When a small two-wheeled robot starts hard, its nose can lift. This part, under the tail, must catch it. Measure x from the wheel axle (forward positive), y from the centre line and z from the underside of the robot's box, which is 45 mm above the table. The axle is at z −7.5.

- Stop the rearing before 15°.
- Stay at least 5 mm off the table in normal running.
- Fix to the box's flat underside, which begins at x −41. It has pilot holes for 2.9 x 9.5 screws at (−34.6,±10.5), and a recess 6.3 wide and 1.5 deep from its rear edge to x −33.
- Keep behind x −26, where a switch begins.
- Take 55 N upward at the tip, from a hand pressing on the tail and the robot's weight, while sliding on a smooth table.
- Indoor use. One is needed a year.

The lowest point sets the angle. A tip 8 mm above the table, with its rear edge at x −38, touches down at 13°, so both limits are kept.

I make a single leg, 37 long, that tapers from 10 x 12 at the root to 8 x 7 at the tip. Sliding friction of perhaps 0.3 x 55 = 17 N bends it with about 17 x 37 / 240 = 2.6 MPa at the root, which PETG carries easily. The tip's rear edge is chamfered and its front edge rounded, so it slides without catching.

The foot is 30 wide and 3 thick, with a 3.4 hole on each side of the leg where a screwdriver reaches past it. That leaves 6.5 mm of screw in the box. A tongue, 7 x 6 x 1.2, drops into the recess and locates the part before the screws go in.

It is printed in filament, lying on its rear face, so the layers run along the leg.

The model, in CadQuery:

```python
"""Tail skid. A leg under the rear wall, with a foot for two screws and a tongue that locates it."""

import cadquery as cq

BOX_Z = 45
M3_CLEAR = 3.4
LEAD_IN = 0.4
SKID_X, SKID_L, SKID_W, SKID_TIP_L, SKID_TIP_W, SKID_CLEAR = -40, 12, 10, 7, 8, 8
SKID_FOOT_W = 30
SKID_FOOT_T = 3
SKID_SCREWS = [(-34.6, -10.5), (-34.6, 10.5)]
TONGUE_L, TONGUE_W, TONGUE_H = 7, 6, 1.2

tip = SKID_CLEAR - BOX_Z
section = (
    cq.Workplane("YZ", origin=(SKID_X, 0, 0))
    .center(0, -SKID_FOOT_T / 2)
    .rect(SKID_FOOT_W, SKID_FOOT_T)
    .extrude(SKID_L)
)
leg = (
    cq.Workplane("YZ", origin=(SKID_X, 0, 0))
    .polyline([(-SKID_TIP_W / 2, tip), (SKID_TIP_W / 2, tip), (SKID_W / 2, 0), (-SKID_W / 2, 0)])
    .close()
    .extrude(SKID_L)
)
section = (
    section.union(leg)
    .edges("|X")
    .filter(lambda e: e.Center().z < -1 and abs(e.Center().y) < SKID_W)
    .fillet(2.5)
)

side = (
    cq.Workplane("XZ")
    .polyline([
        (SKID_X, 0),
        (SKID_X, tip),
        (SKID_X + SKID_TIP_L, tip),
        (SKID_X + SKID_L, -2 * SKID_FOOT_T),
        (SKID_X + SKID_L, 0),
    ])
    .close()
    .extrude(SKID_FOOT_W, both=True)
    .faces("<Z").edges(">X").fillet(3)
    .faces("<Z").edges("<X").chamfer(2)
)

tongue = (
    cq.Workplane("YZ", origin=(SKID_X, 0, 0))
    .center(0, TONGUE_H / 2)
    .rect(TONGUE_W, TONGUE_H)
    .extrude(TONGUE_L)
    .faces(">Z").edges("|X").chamfer(LEAD_IN)
)

skid = section.intersect(side).union(tongue)
holes = (
    cq.Workplane("XY", origin=(0, 0, -2 * SKID_FOOT_T))
    .pushPoints(SKID_SCREWS)
    .circle(M3_CLEAR / 2)
    .extrude(3 * SKID_FOOT_T)
)

result = skid.cut(holes)
```
